When the buggy rolls over or brushes a fence, the ends of its radio deck's two side wings take the scrapes. Please design a guard for them.

Each wing is 29 mm long fore and aft and 2.5 mm thick, with a flat underside. From the middle of its outer edge, a battery strap runs down 20.5 to 21.7 mm ahead, between 4.3 and 11.7 mm inboard. A rib hangs from the wing 12.8 mm inboard. The battery's top is 6 mm below the wing. Outboard there is free room for 15 mm.

The wing has no holes to spare and the guard carries no steady load, but it should cover the edge and shield the strap's front run too. The same piece should serve left and right. It sees mud, sun and water; 40,000 a year.

With no holes to use, the guard is stuck on with adhesive tape. A flat tongue, 12 x 29 mm and 1.2 mm thick, lies under the wing, short of the rib and well clear of the battery. ABS is chosen because tape holds on it and it takes scrapes without splintering. Plain ABS turns brittle in the sun, so it must be a UV-stabilised grade.

Outside the wing the tongue meets a rail 7 mm high and about 1.7 mm thick, which stands in front of the wing's edge. The rail runs past the wing to 26 mm ahead of its middle, so it also passes outside the strap. There it stands 5 to 7 mm out from the wing's edge, and close to the edge at the rear. Ahead of the wing the flat part is cut back to 3.3 mm inboard, which leaves 1 mm to the strap.

The wing's edge and the tape set the rail's height. A rail 5.6 mm high would rise only 2.2 mm above the tongue, so the top 0.3 mm of the edge would stay bare, and the tape's thickness more. At 7 mm, 3.5 mm to each side of the mid-plane, it rises 2.9 mm. That covers the edge with tape up to 0.4 mm thick, and still clears the battery by 1.5 mm.

The piece is symmetrical about its own mid-plane. Turned over, it fits the other side, so one simple two-plate mould makes both.

The model, in CadQuery:

```python
"""Side guard."""

import cadquery as cq

DRAFT = 1
GUARD_TONGUE = 12


def pad(points, height):
    """Extrudes an outline to each side of the XY plane, narrowing by the draft."""
    return cq.Workplane("XY").polyline(points).close().extrude(height, both=True, taper=DRAFT)


# The L-shaped plate is a tongue and a long strip, overlapping
tongue = pad([(-GUARD_TONGUE, -14.5), (0, -14.5), (0, 14.5), (-GUARD_TONGUE, 14.5)], 0.6)
strip = pad([(-3.3, -26), (5.5, -26), (1, 14.5), (-3.3, 14.5)], 0.6)
rail = pad([(5, -26.2), (6.8, -26.2), (2, 16), (0.3, 16)], 3.5)  # covers the wing's edge and the tape

result = tongue.union(strip).union(rail)
```
